The bed of a ball screw slide, 1,200 a year. Stations run forward from the rear end, heights from the underside, in mm.
Rails: 15 wide, 770 long from station 3, at ±39, height 10; M4 every 60 from 28.
Rear bearing housing: foot 40 wide, stations 0.5 to 51, height 11; M6 at 28 and 41, ±13.5; 4 mm dowels at 8 and 42.
Front support: foot 93 wide, stations 776 to 800, height 10; M6 at 781.5 and 794.5, ±40.
Seats of the rails and the front support: 1 mm below the housing's pad, within a band of 0.02, as the screw's nut can't settle in height.
Loads: 7.7 kN outward on either, at height 37; on a rail, 4 kN from one of its two guide blocks, and 6.6 kN down or 5.9 kN up from both.
End pieces, at stations 0 and 786: M3 at ±63, height 39, and ±61.5, height 7.5 (rear: M5). The rear one adds M5 at ±27 and 4 mm dowels at ±15, height 6.5.
Sensors: M3 nuts along one side, height 28.5.
Machine: M6 bolts and 6 mm pins, from station 102 on.
Width: 135.

One section serves nearly the whole length, so the base is extruded in 6063-T6, sawn, and milled where something must sit true. The floor is 10 mm thick under the rails, enough for their M4 threads, and each milled seat has a 3 mm shoulder to lay the rail against. The housing gets a pad at height 11. The pad, the rail seats and the front support's seat are milled in one clamping, to keep within their band of 0.02.

The front support reaches past station 786, so the floor runs on 22 mm beyond the walls, as a tongue 94 wide. The support stands in a groove across the floor. The groove's front wall offers about 107 mm² to the 7.7 kN, or 72 MPa, so its screws needn't hold by friction alone.

A groove in each side wall, with a 3.5 mm mouth, holds M3 nuts at any station. Bed bolts go down through counterbored holes or up into M6 threads. A 6 H7 hole at 168 and a slot at 668 take the pins without a fight over their spacing.

CAD program (FreeCAD, mm):

```python
"""Base. x runs rearward and is 0 at the rear end, so station 100 lies at x = -100; z is the height."""

import math
import FreeCAD as App
import Part
from FreeCAD import Vector

PITCH = {3: 0.5, 4: 0.7, 5: 0.8, 6: 1.0}
CORE = {3: 2.5, 4: 3.3, 5: 4.2, 6: 5.0}
CLEAR = {3: 3.4, 4: 4.5, 5: 5.5, 6: 6.6}
SINK = {3: 6.0, 4: 7.5, 5: 9.0, 6: 11.0}
DRILL_POINT = 140
RUN_OUT = 3  # pitches of drilled hole under a blind thread
DOWEL_TIGHT = 3.98
DOWEL_HOLE = 6.5
STROKE = 600
OVERTRAVEL = 10
HOME = -88  # middle of the carriage
BASE_L, BASE_W = 786, 135
SIDE = BASE_W / 2
WALL_IN, WALL_H, BEVEL_H = 59.5, 47, 43.5
FOOT_IN, FOOT_OUT, FOOT_H = 34.5, 65.8, 5.3
RELIEF_H, TROUGH_H, LEDGE_H, SHOULDER_H = 1.5, 11.5, 11, 13
BAND_LOW, BAND_HIGH, BAND_DEEP = 11, 22.5, 0.8
GROOVE_H, GROOVE_MOUTH, GROOVE_LIP, GROOVE_W, GROOVE_DEEP = 28.5, 3.5, 1.8, 5.7, 5.5  # takes ISO 4032 M3 nuts
TONGUE_L, TONGUE_W, TONGUE_R = 22, 94, 6.5  # the floor runs on under the front cap
SEAT_H, SEAT_OUT, PAD_H, PAD_R = 10, 48.5, 11, 6.5  # milled seats of rails and bearing blocks
MOUNT_Y, MOUNT_X, MOUNT_PAIR = 53, (-68, -118, -318, -518, -718), -15  # the motor hangs under the rear end, to station 100; on a bed that ends just ahead of it, the second pair is the first to hold
MOUNT_FLOOR = 5.5  # an M6 head on a spring washer stays 1.4 under the rails' guide blocks, which run at height 14.5
MOUNT_DOWEL, MOUNT_DOWEL_X, MOUNT_SLOT_X, MOUNT_SLOT_PLAY = 6, -168, -668, 2  # a 6 H7 hole and slot locate the slide on its machine
PORT_HIGH, PORT_LOW = (63, 39), (61.5, 7.5)  # screws in the base's ends
PORT_M3_DEEP, PORT_M5_DEEP = 8.5, 13.5
RAIL_Y, RAIL_L, RAIL_END, RAIL_PITCH, RAIL_HOLES = 39, 770, 3, 60, 13
RAIL_W = 15
RAIL_X = -RAIL_END - RAIL_L / 2
NUT_FLANGE_T = 10
NUT_FACE = -NUT_FLANGE_T / 2  # from the middle of the carriage
BRACKET_L = 51
BUMPER_L = 25
BUMPER_SEAT = 3
REAR_STOP_X = HOME + OVERTRAVEL + NUT_FACE + NUT_FLANGE_T
FRONT_STOP_X = HOME - STROKE - OVERTRAVEL + NUT_FACE - BRACKET_L
HOUSING_X = -0.5  # it stands clear of the end plate
HOUSING_W = 40
HOUSING_L = HOUSING_X - REAR_STOP_X - BUMPER_L + BUMPER_SEAT
HOUSING_SCREWS = [(x, y) for x in (-27.5, -40.5) for y in (-13.5, 13.5)]
HOUSING_DOWELS = [(-7.5, 0), (-41.5, 0)]
SUPPORT_X = FRONT_STOP_X - BUMPER_L + BUMPER_SEAT
SUPPORT_L = 24
SUPPORT_PLAY = 1.5
SUPPORT_SCREWS = [(x, y) for x in (-5.5, -18.5) for y in (-40, 40)]
LAP_SCREW_Y = 27
LAP_SCREW_LOW = 6.5
LAP_DOWEL_Y = 15


def both(*spots):
    """Each spot, and its mirror image across the first coordinate."""
    return [(side * a, b) for a, b in spots for side in (-1, 1)]


def rows(xs, y):
    return [(x, side * y) for side in (-1, 1) for x in xs]


def whole(half):
    """A symmetric outline from its right half; a corner is (across, height) or (across, height, radius)."""
    return [*half, *[(-p[0], *p[1:]) for p in reversed(half)]]


def base_section(stock=0.0):
    """The base's profile; with stock, as it leaves the die."""
    low, high, lip, deep = GROOVE_H - GROOVE_W / 2, GROOVE_H + GROOVE_W / 2, SIDE - GROOVE_LIP, SIDE - GROOVE_DEEP
    mouth_low, mouth_high, shoulder = GROOVE_H - GROOVE_MOUTH / 2, GROOVE_H + GROOVE_MOUTH / 2, RAIL_Y - RAIL_W / 2
    seat = [(shoulder + stock, LEDGE_H), (shoulder + stock, SHOULDER_H)] if stock else [(SEAT_OUT, LEDGE_H), (SEAT_OUT, SEAT_H), (shoulder, SEAT_H), (shoulder, SHOULDER_H)]
    return whole([
        (FOOT_IN - RELIEF_H, RELIEF_H), (FOOT_IN + stock, -stock), (FOOT_OUT - stock * (SIDE - FOOT_OUT) / FOOT_H, -stock), (SIDE, FOOT_H),
        (SIDE, BAND_LOW), (SIDE - BAND_DEEP, BAND_LOW), (SIDE - BAND_DEEP, BAND_HIGH), (SIDE, BAND_HIGH),
        (SIDE, mouth_low, 0.4), (lip, mouth_low), (lip, low), (deep, low, 1.2), (deep, high, 1.2), (lip, high), (lip, mouth_high), (SIDE, mouth_high, 0.4),
        (SIDE, BEVEL_H), (SIDE - 2.5, WALL_H), (WALL_IN, WALL_H, 0.5), (WALL_IN, LEDGE_H, 0.8),
        *seat, (28, SHOULDER_H), (26.5, TROUGH_H)])


RAIL_SPOTS = rows([RAIL_X + (k - RAIL_HOLES // 2) * RAIL_PITCH for k in range(RAIL_HOLES)], RAIL_Y)
MOUNT_SPOTS, MOUNT_TAPS = rows(MOUNT_X, MOUNT_Y), rows([x + MOUNT_PAIR for x in MOUNT_X], MOUNT_Y)
HOUSING_SPOTS, FLOOR_DOWELS = ([(HOUSING_X + x, y) for x, y in spots] for spots in (HOUSING_SCREWS, HOUSING_DOWELS))
SUPPORT_SPOTS = [(SUPPORT_X + x, y) for x, y in SUPPORT_SCREWS]
FLOOR_PAD = (HOUSING_X - HOUSING_L - 4, 10, HOUSING_W + 2)  # from, to, width
LAP_LOW_SPOTS = both((LAP_SCREW_Y, LAP_SCREW_LOW))
LAP_DOWELS = both((LAP_DOWEL_Y, LAP_SCREW_LOW))
CAP_SPOTS = both(PORT_HIGH, PORT_LOW)


def profile(corners):
    """A face in XY through corners, rounded where they give a radius."""
    points = [Vector(p[0], p[1], 0) for p in corners]
    bends = []  # the points where each corner starts and ends, and its arc
    for i, corner in enumerate(points):
        if len(corners[i]) == 2:
            bends.append((corner, corner, None))
            continue
        radius = corners[i][2]
        back = (points[i - 1] - corner).normalize()
        ahead = (points[(i + 1) % len(points)] - corner).normalize()
        half = back.getAngle(ahead) / 2
        start = corner + back * (radius / math.tan(half))
        end = corner + ahead * (radius / math.tan(half))
        middle = corner + (back + ahead).normalize() * (radius / math.sin(half) - radius)
        bends.append((start, end, Part.Arc(start, middle, end).toShape()))
    edges = []
    for i, (start, end, arc) in enumerate(bends):
        edges.append(Part.LineSegment(bends[i - 1][1], start).toShape())
        if arc:
            edges.append(arc)
    return Part.Face(Part.Wire(edges))


def rounded_rectangle(x, y, length, width, radius):
    """A face in XY, centred on (x, y)."""
    return profile([(x + a * length / 2, y + b * width / 2, radius) for a, b in ((-1, -1), (1, -1), (1, 1), (-1, 1))])


def turned(*corners):
    """A solid of revolution about z through (radius, z) corners."""
    points = [Vector(r, 0, z) for r, z in corners]
    face = Part.Face(Part.makePolygon(points + points[:1]))
    return face.revolve(Vector(0, 0, 0), Vector(0, 0, 1), 360)


def point(d):
    """The length of a drill's point."""
    return d / 2 / math.tan(math.radians(DRILL_POINT / 2))


def drill_depth(m, deep):
    return deep + RUN_OUT * PITCH[m]


def tapped(m, deep):
    """A blind thread, over its tap drill."""
    end = drill_depth(m, deep)
    return turned((0, 0), (m / 2, 0), (m / 2, -deep), (CORE[m] / 2, -deep), (CORE[m] / 2, -end), (0, -end - point(CORE[m])))


def reamed(d, deep, blind=True, run_out=1.0):
    """A dowel hole with a lead-in."""
    pilot = round(d) - 0.2
    floor = [(pilot / 2, -deep), (pilot / 2, -deep - run_out), (0, -deep - run_out - point(pilot))] if blind else [(0, -deep)]
    return turned((0, 0), (d / 2 + 0.3, 0), (d / 2, -0.3), (d / 2, -deep), *floor)


def drilled(d, deep):
    return Part.makeCylinder(d / 2, deep, Vector(0, 0, -deep))


def sunk(m, sink, deep):
    """A counterbored hole for a cap screw."""
    return drilled(CLEAR[m], deep).fuse(drilled(SINK[m], sink))


def on(plane, spots, tool):
    """A copy of the tool at each spot of a plane."""
    return [tool.transformed((plane * App.Placement(Vector(a, b, 0), App.Rotation())).toMatrix()) for a, b in spots]


def level(h):
    return App.Placement(Vector(0, 0, h), App.Rotation())


def under(h):
    return App.Placement(Vector(0, 0, h), App.Rotation(Vector(1, 0, 0), 180))


# the end planes face outward, with their second coordinate up
REAR = App.Placement(Vector(0, 0, 0), App.Rotation(Vector(1, 1, 1), 120))
FRONT = App.Placement(Vector(-BASE_L, 0, 0), App.Rotation(Vector(0, 0, 1), 180) * REAR.Rotation)

base = profile(base_section()).transformed(REAR.toMatrix()).extrude(Vector(-BASE_L - TONGUE_L, 0, 0))

# the walls end where the front cap begins
for x, y in rows([-BASE_L - TONGUE_L], TONGUE_W / 2 + TONGUE_L):
    base = base.cut(rounded_rectangle(x, y, 2 * TONGUE_L, 2 * TONGUE_L, TONGUE_R).extrude(Vector(0, 0, WALL_H)))

# seat of the bearing housing
start, end, width = FLOOR_PAD
pad = rounded_rectangle((start + end) / 2, 0, end - start, width, PAD_R)
pad.translate(Vector(0, 0, PAD_H))
base = base.cut(pad.extrude(Vector(0, 0, SHOULDER_H - PAD_H)))

# the front support's groove, level with the rail seats
base = base.cut(Part.makeBox(SUPPORT_L + SUPPORT_PLAY, 2 * RAIL_Y, SHOULDER_H - SEAT_H, Vector(SUPPORT_X - SUPPORT_L, -RAIL_Y, SEAT_H)))
base = base.removeSplitter()

base = base.cut(on(level(SEAT_H), RAIL_SPOTS, drilled(4, SEAT_H)))
base = base.cut(on(level(LEDGE_H), MOUNT_SPOTS, sunk(6, LEDGE_H - MOUNT_FLOOR, LEDGE_H)))  # bolted down from above
base = base.cut(on(level(LEDGE_H), MOUNT_TAPS, drilled(6, LEDGE_H)))  # or from below
base = base.cut(on(under(RELIEF_H), [(MOUNT_DOWEL_X, 0)], reamed(MOUNT_DOWEL, TROUGH_H - RELIEF_H, blind=False)))

r = MOUNT_DOWEL / 2
x1, x2 = MOUNT_SLOT_X - MOUNT_SLOT_PLAY / 2, MOUNT_SLOT_X + MOUNT_SLOT_PLAY / 2
slot = Part.Wire([
    Part.LineSegment(Vector(x1, -r, 0), Vector(x2, -r, 0)).toShape(),
    Part.Arc(Vector(x2, -r, 0), Vector(x2 + r, 0, 0), Vector(x2, r, 0)).toShape(),
    Part.LineSegment(Vector(x2, r, 0), Vector(x1, r, 0)).toShape(),
    Part.Arc(Vector(x1, r, 0), Vector(x1 - r, 0, 0), Vector(x1, -r, 0)).toShape(),
])
base = base.cut(Part.Face(slot).extrude(Vector(0, 0, TROUGH_H)))

base = base.cut(on(level(PAD_H), HOUSING_SPOTS + SUPPORT_SPOTS, drilled(6, PAD_H)))
base = base.cut(on(level(PAD_H), FLOOR_DOWELS, reamed(DOWEL_TIGHT, PAD_H, blind=False)))
base = base.cut(on(REAR, both(PORT_HIGH), tapped(3, PORT_M3_DEEP)))
base = base.cut(on(REAR, both(PORT_LOW) + LAP_LOW_SPOTS, tapped(5, PORT_M5_DEEP)))
base = base.cut(on(REAR, LAP_DOWELS, reamed(DOWEL_TIGHT, DOWEL_HOLE + 0.8, run_out=0.2)))
base = base.cut(on(FRONT, CAP_SPOTS, tapped(3, PORT_M3_DEEP)))

result = base.removeSplitter()
Part.show(result)
```
